- Pivot of a folding drone arm. It also sets the squeeze of the springs that give the fold its friction.
- Datum: outer face of the first fork ear, measured along the axis.
- Ears from 0 to 10 and from 54 to 64 mm, both bored 16 mm.
- Between them, the arm's lug with two bronze bushes of 12 mm bore, centred at 18.6 and 45.4 mm.
- In the second ear slides a hardened sleeve, 12 mm bore and 16 mm outside. Two disc springs of 12.2 mm bore press on it through a shim, 0.3 to 0.7 mm thick, chosen to squeeze them by 0.4 mm. They must be held at 69.55 mm by a washer with an 8.4 mm bore and an M8 locknut.
- Load: up to 5.5 kN across the axis on one bush. Folding drags at the nut with 6 N m.
- Outdoors. 400 a year.

The spring squeeze must not depend on how hard someone tightens the nut. So the 12 mm shank ends in a shoulder 69.55 mm under the head, and the washer is clamped against it. At 20 N m the nut sits solid, and the arm's 6 N m of drag can't loosen it.

Under the head, a 16 mm collar 9.5 mm long fills the first ear's bore, while the sleeve centres the shank in the second. The pin goes in from one side.

With 5.5 kN on a bush 13.6 mm from the nearer ear's middle, that ear takes 4.1 kN. Bending is 56 N m over 170 mm³, or 330 MPa. Mild steel would yield; 42CrMo4 bar, hardened and tempered to about 30 HRC, holds with margin.

It is turned, then two flats 17 mm apart are milled on the head for a spanner. Nickel keeps off rust.

The model, in build123d:

```python
"""Hinge pin."""

from functools import cache
from build123d import *

FORK_H = 64
DECK_IN = FORK_H / 2
PIN_D = 12
PIN_PLAY = 0.03
PIN_HEAD_D, PIN_HEAD_H, PIN_FLATS, PIN_COLLAR, PIN_THREAD = 20, 4, 17, 9.5, 15.5
EAR_BORE = 16
HINGE_SLEEVE_L = 12
HINGE_SHIM_T = 0.5
HINGE_DISC, HINGE_DISCS = (25, 12.2, 1.5, 1.65), 2  # nested disc springs: outside, bore, thickness, height as fitted
LUG_HALF = 20.4
BUSH_FLANGE_T = 1.5
SLEEVE_TOP = -LUG_HALF - BUSH_FLANGE_T
DISC_Z = SLEEVE_TOP - HINGE_SLEEVE_L - HINGE_SHIM_T - HINGE_DISC[3]
DISC_FOOT = DISC_Z - (HINGE_DISCS - 1) * HINGE_DISC[2]
CUT = Mode.SUBTRACT


def slab(x0, x1, y0, y1, z0, z1, r=0, on=Plane.XY, mode=Mode.ADD):
    with BuildSketch(on.offset(min(z0, z1)), mode=Mode.PRIVATE) as plan:
        with Locations(((x0 + x1) / 2, (y0 + y1) / 2)):
            RectangleRounded(abs(x1 - x0), abs(y1 - y0), r) if r else Rectangle(abs(x1 - x0), abs(y1 - y0))
    extrude(plan.sketch, abs(z1 - z0), dir=on.z_dir, mode=mode)


def outline(spots, r=0, on=Plane.XY):
    """A polygon with its corners rounded."""
    turn = sum(a[0] * b[1] - a[1] * b[0] for a, b in zip(spots, [*spots[1:], spots[0]]))
    with BuildSketch(on, mode=Mode.PRIVATE) as plan:
        Polygon(*(spots if turn > 0 else spots[::-1]), align=None)
        if r:
            fillet(plan.vertices(), r)
    return plan.sketch


def turned(profile, mode=Mode.ADD):
    """Revolves (radius, z) points about z."""
    revolve(outline(profile, on=Plane.XZ), Axis.Z, mode=mode)


COLLAR_R, SHANK_R, PIN_SHANK = (EAR_BORE - PIN_PLAY) / 2, (PIN_D - PIN_PLAY) / 2, DECK_IN - DISC_FOOT
PIN_BODY = [(PIN_HEAD_D / 2, 0), (COLLAR_R, 0), (COLLAR_R, 0.5 - PIN_COLLAR), (COLLAR_R - 0.5, -PIN_COLLAR), (SHANK_R, -PIN_COLLAR), (SHANK_R, 0.3 - PIN_SHANK), (SHANK_R - 0.3, -PIN_SHANK)]
PIN_END = [(3.15, -PIN_SHANK), (3.15, -PIN_SHANK - 2.5), (4, -PIN_SHANK - 2.5), (4, 0.8 - PIN_SHANK - PIN_THREAD), (3.2, -PIN_SHANK - PIN_THREAD)]  # relief and M8 thread


@cache
def make_hinge_pin():
    """Its nut, at 20 N m, clamps a hardened washer on the pin's shoulder, so that the arm's drag of 6 N m can't undo it. On that washer stand two disc springs, which press
    the arm's lug against the first ear through a sleeve in the second one: about 18 N m of friction keep a folded arm in place at 0.5 g.
    Here z = 0 is the first ear's outer face, and the shank runs toward -z; SLEEVE_TOP, DISC_Z and DISC_FOOT count from the fork's middle."""
    with BuildPart() as pin:
        turned([(0, PIN_HEAD_H), (PIN_HEAD_D / 2 - 0.5, PIN_HEAD_H), (PIN_HEAD_D / 2, PIN_HEAD_H - 0.5), *PIN_BODY, *PIN_END, (0, PIN_END[-1][1])])
        for side in (1, -1):
            slab(-PIN_HEAD_D, PIN_HEAD_D, side * PIN_FLATS / 2, side * PIN_HEAD_D, 1, PIN_HEAD_H, mode=CUT)
    return pin.part


result = make_hinge_pin()
```
